This is the floor of the battery bay at a drone's tail. Datum: the middle of its rear edge, on top; x runs forward, y sideways.

On it stands a 1.9 kg battery, 212 x 98 x 46 mm, its rear face at x 11. It may overhang in front. Two side walls stand on the floor from x 11 to 158, inner faces at y ±53. They are fixed through M3-tapped blocks, with holes at x 22 and 142 on the right (y 59) and x 30 and 150 on the left (y -59). Two straps, 20 mm wide and 1 mm thick, go round battery and floor at x 46 and 140. A third, 12 mm wide, comes down the battery's rear face.

A 0.34 kg parachute pack hangs below on M3 screws at x 59 and 119, y ±66. Its opening pull goes elsewhere. Allow for 3 g. Keep it light; 60 a year.

At 3 g the battery presses with 56 N. Taken as a point load midway between the fixing lines, 118 mm apart, that is 1,650 N mm. A 2 mm sheet 160 mm long, less the strap slot, has 104 mm³ to resist it: 16 MPa, which is easy for phenolic laminate. It is about half the weight of aluminium, and a router cuts the whole part from sheet in one go.

The plate is 160 x 152 mm with 8 mm corners. That carries the walls over their full length and leaves 10 mm outside the pack's screws. The battery's middle, at x 117, is well over it.

Four slots at y ±49.5 let the two wide straps hug the battery's sides. Each has 22 mm of straight length for a 20 mm strap. A 15 mm slot near the rear edge takes the third strap, and there are two more like it at y ±61. All screw holes are 3.4 mm.

The part in build123d (millimetres):

```python
"""Tray floor. The origin is the middle of its rear edge, on top; x runs to the tail here, so the brief's forward places are negative. +y is the right side."""

from build123d import *

M2, M25, M3, M4 = 2, 2.5, 3, 4
CLEAR = {M2: 2.4, M25: 2.9, M3: 3.4, M4: 4.5}
PLATE_T = 2
FLOOR_L, FLOOR_W, FLOOR_R = 160, 152, 8
FLOOR_SLOT, FLOOR_SLOT_X, FLOOR_SLOTS_Y = (4.5, 15), 9, (-61, 0, 61)
HORN_Y = 53  # inner face
CLEAT_W = 8
CLEAT_HOLE = 4
CLEATS_X = (-26, -146)
BATTERY = (212, 98, 46)
STRAP_T = 1
STRAPS_X = (-46, -140)
STRAP_SLOT = (22, 3.2)
PACK_X = -89
PACK_SCREWS = (30, 66)
QUARTERS = [(1, 1), (-1, 1), (-1, -1), (1, -1)]


def four(x, y):
    """A point in all four quarters."""
    return [(sx * x, sy * y) for sx, sy in QUARTERS]


def both(x, y):
    """A point on both sides of the centre line."""
    return [(x, y), (x, -y)]


CLEAT_Y = HORN_Y + PLATE_T + CLEAT_W / 2


def discs(points, d):
    """Circles of one diameter, for a pattern of holes or bosses."""
    with BuildSketch(mode=Mode.PRIVATE) as sketch:
        with Locations(*points):
            Circle(d / 2)
    return sketch.sketch


with BuildPart() as floor:
    with BuildSketch():
        with Locations((-FLOOR_L / 2, 0)):
            RectangleRounded(FLOOR_L, FLOOR_W, FLOOR_R)
        with Locations(*[(-FLOOR_SLOT_X, y) for y in FLOOR_SLOTS_Y]):
            RectangleRounded(*FLOOR_SLOT, 1.6, mode=Mode.SUBTRACT)
        with Locations(*[p for x in STRAPS_X for p in both(x, (BATTERY[1] + STRAP_T) / 2)]):
            SlotOverall(STRAP_SLOT[0] + STRAP_SLOT[1], STRAP_SLOT[1], mode=Mode.SUBTRACT)
        add(discs([(x + sy * CLEAT_HOLE, sy * CLEAT_Y) for x in CLEATS_X for sy in (1, -1)], CLEAR[M3]), mode=Mode.SUBTRACT)
        add(discs([(PACK_X + x, y) for x, y in four(*PACK_SCREWS)], CLEAR[M3]), mode=Mode.SUBTRACT)
    extrude(amount=-PLATE_T)

result = floor.part
```
